The top hatch of a survey drone needs a rim to close on, bonded inside the fuselage. Quantity: 120 a year.

Datum: rear edge of the hatch opening, on the centreline, in the flat plane where the hatch closes; y forward.
- The shell's inner faces are about 118 mm apart at the rear and 139 mm at y = 210, and meet in a rounded nose near y = 520. The surface data is supplied.
- A 4 mm wide sponge seal lies on the rim, 3.2 mm in from the shell. Its rear run is at y = 13 to 17.
- The hatch screw comes down at y = 28 into a nut with a 5.5 mm barrel.
- A 24 mm wide hook on the hatch reaches 5 mm under the rim from y = 480.
- A 3 mm wall stands on the rim at y = −11 to −8, to turn water aside.
- Battery packs 84 wide and 210 long lift out between y = 181 and 391.
- The avionics tray, 104 wide and 130 long, lifts out between y = 44.5 and 174.5.

Air suction on the hatch is about 30 N.

Everything here lies in one plane, so the sill is a flat ring of 3 mm birch plywood, cut on the laser.

Its side rims are about 9 mm wide at mid-length. The seal ends 7.2 mm from the shell, so it is fully backed, and the opening stays well over the 84 mm that the packs need. The avionics tray is the tight one: at its rear end the opening is about 107 mm wide, which leaves 1.5 mm a side, and the rear beam stops 4.5 mm short of it. So the rims can't grow inward there.

The rear is a beam from y = −12 to 40. It carries the water wall, the seal and the hatch screw, and leaves 12 mm of wood ahead of the screw's centre. The hole there is 6 mm, which gives the nut's barrel 0.25 mm all round.

The opening stops at y = 480, and ahead of it the ring is solid to the nose. That edge is what the hatch's hook catches, so one screw at the rear is enough to hold 30 N of suction.

The part in FreeCAD (millimetres):

```python
"""Hatch sill."""

import math
import FreeCAD as App
import Part
from FreeCAD import Vector

BOND = 0.15
PLY = 3
SKIRT = 3  # a formed shell's tool reaches this far past the parting
DRAFT = 3
HULL_WALL = 1.2
NOSE_Y, TAIL_Y = 446, -720
# Rows: y, both edges along the parting, height over the parting, fullness.
HULL_ROWS = ((400, 135, 233, 48, 2.2), (330, 111, 256, 68, 2.4), (220, 97, 271, 78, 2.4), (100, 91, 277, 80, 2.4), (-20, 89, 276, 79, 2.4), (-130, 101, 269, 72, 2.4),
             (-240, 128, 260, 59, 2.4), (-350, 153, 251, 46, 2.4), (-470, 170, 245, 36, 2.6), (-600, 184, 244, 29, 3.3), (TAIL_Y, 192, 246, 27, 4.5), (-740, 193, 246, 27, 4.5))
HATCH_Y = -108
HATCH_Z = 240
HATCH_TILT = 1.5
HATCH_SCREW_Y = 28
TEE_NUT_D = 5.5
SILL_WIDTH = 9
SILL_BEAM = 40
SILL_FRONT = 480


def tan(degrees):
    return math.tan(math.radians(degrees))


def solve(f, a, b):
    """Where f changes its sign between a and b."""
    rising = f(a) < 0
    for _ in range(32):
        mid = (a + b) / 2
        a, b = (mid, b) if (f(mid) < 0) == rising else (a, mid)
    return mid


def smooth(xs, vs, x):
    """The value at x of a fair curve through the points, which never overshoots them."""
    hs = [b - a for a, b in zip(xs, xs[1:])]
    rates = [(b - a) / h for a, b, h in zip(vs, vs[1:], hs)]
    slopes = [rates[0], *(3 * (g + h) / ((2 * h + g) / p + (h + 2 * g) / q) if p * q > 0 else 0 for p, q, g, h in zip(rates, rates[1:], hs, hs[1:])), rates[-1]]
    k = min(max(sum(v <= x for v in xs) - 1, 0), len(hs) - 1)
    t, h = (x - xs[k]) / hs[k], hs[k]
    return (1 + 2 * t) * (1 - t) ** 2 * vs[k] + t * (1 - t) ** 2 * h * slopes[k] + t * t * (3 - 2 * t) * vs[k + 1] + t * t * (t - 1) * h * slopes[k + 1]


def hull_station(y, depth):
    front = NOSE_Y - depth
    rows = [(v, lo + depth, hi - depth, high - depth, n) for v, lo, hi, high, n in HULL_ROWS]
    middle = (rows[0][1] + rows[0][2]) / 2
    rows = [(front, middle, middle, 0, 2), *rows]
    along = lambda v: math.sqrt(max(front - v, 0))
    return [smooth([along(r[0]) for r in rows], [r[k] for r in rows], along(y)) for k in range(1, 5)]


def hull_point(y, turn, depth=0):
    """The point at y, depth under the paint; turn runs from 0 at one edge to 180 at the other."""
    lo, hi, high, n = hull_station(y, depth)
    c, s = math.cos(math.radians(turn)), abs(math.sin(math.radians(turn)))
    r = (abs(c) ** n + s ** n) ** (-1 / n)
    rise = (high + SKIRT) * r * s
    return Vector(rise - SKIRT, y, (lo + hi) / 2 + ((hi - lo) / 2 - rise * tan(DRAFT / 2)) * r * c)


INSIDE = HULL_WALL + BOND


def hull_z(y, x=0, top=True, depth=0):
    """The height of the fuselage's back or belly."""
    return hull_point(y, solve(lambda t: hull_point(y, t, depth).x - x, 0 if top else 180, 90), depth).z


def hull_x(y, z, depth=0):
    """The fuselage's half width."""
    return hull_point(y, solve(lambda t: hull_point(y, t, depth).z - z, 0, 180), depth).x


HATCH = App.Placement(Vector(0, HATCH_Y, HATCH_Z), App.Rotation(Vector(1, 0, 0), -HATCH_TILT))


def spot(place, x=0, y=0, z=0):
    """A point of a frame, in the frame that this lies in."""
    return place.multVec(Vector(x, y, z))


def between(x0, x1, y0, y1):
    return Part.makePlane(x1 - x0, y1 - y0, Vector(x0, y0, 0))


def disc(x, y, d):
    return Part.Face(Part.Wire(Part.makeCircle(d / 2, Vector(x, y, 0))))


def spline(points):
    curve = Part.BSplineCurve()
    curve.interpolate(Points=points, Parameters=[float(k) for k in range(len(points))])
    return curve


def hatch_line(y0, z, depth):
    """The fuselage's plan at a height over the hatch's plane, from y0 to the nose, in the hatch's frame."""
    level = lambda y: spot(HATCH, 0, y, z)
    tip = solve(lambda y: hull_z(level(y).y, 0, True, depth) - level(y).z, 300, 535)
    edge = [Vector(hull_x(level(y).y, level(y).z, depth), y, 0) for y in (tip - (tip - y0) * (k / 16) ** 2 for k in range(16, 0, -1))] + [Vector(0, tip, 0)]
    mirrored = [Vector(-v.x, v.y, 0) for v in reversed(edge)]
    side = spline(edge)
    side.join(spline(mirrored))  # one smooth curve around the nose
    return Part.Face(Part.Wire([side.toShape(), Part.LineSegment(mirrored[-1], edge[0]).toShape()]))


def hatch_ring(y0, z, bore):
    inner = hatch_line(SILL_BEAM, 0, INSIDE + SILL_WIDTH - 1)
    inner = inner.cut(between(-99, 99, SILL_FRONT, 600))
    ring = hatch_line(y0, z, INSIDE + 0.05)
    return ring.cut(inner).cut(disc(0, HATCH_SCREW_Y, bore))


result = hatch_ring(-12, 0, TEE_NUT_D + 0.5).Faces[0].extrude(Vector(0, 0, -PLY))
Part.show(result)
```
